An outdoor machine needs a durable plate for its type data on each of its two painted, cast covers. The data are applied later; this part is the blank.

- Each cover has a flat, sunken field, 61 × 26 mm at its floor, with 3.5 mm corners and 0.8 mm deep.
- Two M3 threads lie on the field's long middle line, 22.5 mm either side of its centre. Button-head screws hold the plate.
- It must lie flat, survive sun, rain and wiping, and show no rust at its edges.
- Dark finish, to suit printed text.
- 4,000 a year. There is no money for a press tool.

With no press tool, a flat laser-cut blank is the cheapest route, and outline and holes come in one cut. Stainless steel 304 keeps its edges clean even where the coating is scratched. Tumbling takes off the burr before the dark powder coat.

The plate is 60 × 25 mm with 3 mm corners, which leaves half a millimetre all round in the field for casting scatter and paint. One millimetre of thickness keeps it flat between its screws; it stands about 0.2 mm above the cover. Two 3.4 mm holes, 45 mm apart, give the M3 screws 0.2 mm of play each way.

The model, in CadQuery:

```python
"""Nameplate."""

import cadquery as cq

CLEAR = {3: 3.4, 4: 4.5, 5: 5.5, 8: 9}  # ISO 273 clearance holes
NAMEPLATE_L = 60
NAMEPLATE_W = 25
NAMEPLATE_T = 1
NAMEPLATE_PITCH = 45

result = (
    cq.Workplane("XY")
    .box(NAMEPLATE_L, NAMEPLATE_W, NAMEPLATE_T, centered=(True, True, False))
    .edges("|Z")
    .fillet(3)
    .faces(">Z")
    .workplane(origin=(0, 0, NAMEPLATE_T))
    .rarray(NAMEPLATE_PITCH, 1, 2, 1)
    .hole(CLEAR[3])
)
```
